- Closes the outlet under a spray tank and passes the liquid on to a hose elbow.
- Datum: the end face of the tank's neck; distances run away from the tank.
- Neck: M36 x 2 outside thread, 22 mm bore. Its flange stands 16.5 mm back from the datum.
- Gasket: 36.8 x 24 x 2 mm, pressed to 1.6 mm on the neck's end. It must stay in this part when that is unscrewed.
- Elbow: G1/4 outside thread 8 mm long, with its own sealing ring.
- Load: a few kilopascals of liquid, and the hose's tug.
- Farm chemicals inside and out; undone by hand for cleaning.
- 2,000 a year.

Polypropylene stands the chemicals and moulds well. A mould that unscrews itself from two inside threads would cost too much for 2,000 a year. The cap is therefore moulded with plain tapered bores, and both threads are cut on a lathe.

The skirt reaches 14 mm over the neck, which leaves 2.5 mm to the flange. Its wall is at least 2.6 mm outside the thread and 1.9 mm at the relief behind it, and sixteen ribs give wet fingers a hold.

Behind the M36 thread a relief is turned to 37.2 mm. The 36.8 mm gasket snaps past the thread's narrower crests into it and stays there when the cap comes off. It seals on the ceiling, whose outer rim stands 0.2 mm closer to the neck.

On the far side a boss 19 mm across ends 9 mm above the ceiling and takes the elbow's 8 mm of G1/4 thread. Its wall is about 3 mm, and its flat end is the face for the elbow's sealing ring.

CAD program (build123d, mm):

```python
"""Outlet cap. Its ceiling, z = 0, lies 1.6 mm beyond the end of the tank's neck; z runs away from the tank."""

import math
from build123d import *

OUTLET_D = 36
NECK_PITCH = 2
CAP_WALL = 2.5
CAP_THREAD = 14
GASKET_T = 2
GASKET_SQUEEZE = 0.4
CUT = Mode.SUBTRACT


def tan(a):
    return math.tan(math.radians(a))


def rod(d, a, b, d2=None):
    """A round bar from a to b; a cone if it ends at d2."""
    way = Vector(b) - Vector(a)
    foot = Plane(a, z_dir=way)
    return Solid.make_cone(d / 2, d2 / 2, way.length, foot) if d2 not in (None, d) else Solid.make_cylinder(d / 2, way.length, foot)


def boss(d, x, y, z0, z1, draft=0):
    """An upright pin, d across at z0, that narrows toward z1 by the draft."""
    return rod(d, (x, y, z0), (x, y, z1), d - 2 * abs(z1 - z0) * tan(draft))


def turned(points):
    """The solid that a list of (r, z) sweeps about Z."""
    return Solid.revolve(Face(Wire.make_polygon([(r, 0, z) for r, z in points])), 360, Axis.Z)


CAP_ROOM = GASKET_T - GASKET_SQUEEZE
CAP_DEPTH, CAP_STEP, CAP_RELIEF, CAP_MINOR = CAP_THREAD + CAP_ROOM, 0.2, 4.2, 1.1 * NECK_PITCH
CAP_GROOVE = 0.6
ELBOW_THREAD = 13.16
ELBOW_BOSS = 9


def screw_cap(d, ribs, blank):
    """Its ceiling at z = 0, its mouth down."""
    r, core = d / 2, (d - CAP_MINOR) / 2
    inside = [(core - 0.2, -CAP_DEPTH)] if blank else [(core - 0.4, -CAP_STEP), (r + CAP_GROOVE, -CAP_STEP), (r + CAP_GROOVE, -CAP_RELIEF), (r, -CAP_RELIEF), (r, -CAP_DEPTH)]
    with BuildPart() as cap:
        add(turned([(0, 0), (core - 0.4, 0), *inside, (r + CAP_WALL + 0.3, -CAP_DEPTH), (r + CAP_WALL, CAP_WALL - 1), (r + CAP_WALL - 1, CAP_WALL), (0, CAP_WALL)]))
        with PolarLocations(r + CAP_WALL, ribs):
            add(boss(2.8, 0, 0, -CAP_DEPTH, 0, 1.5))
    return cap.part


blank = False

with BuildPart() as cap:
    add(screw_cap(OUTLET_D, 16, blank))
    add(boss(ELBOW_THREAD + 6, 0, 0, 0, ELBOW_BOSS, 1))
    add(boss(ELBOW_THREAD - 1.8, 0, 0, 0, ELBOW_BOSS, 1) if blank else boss(ELBOW_THREAD, 0, 0, 0, ELBOW_BOSS), mode=CUT)

result = cap.part
```
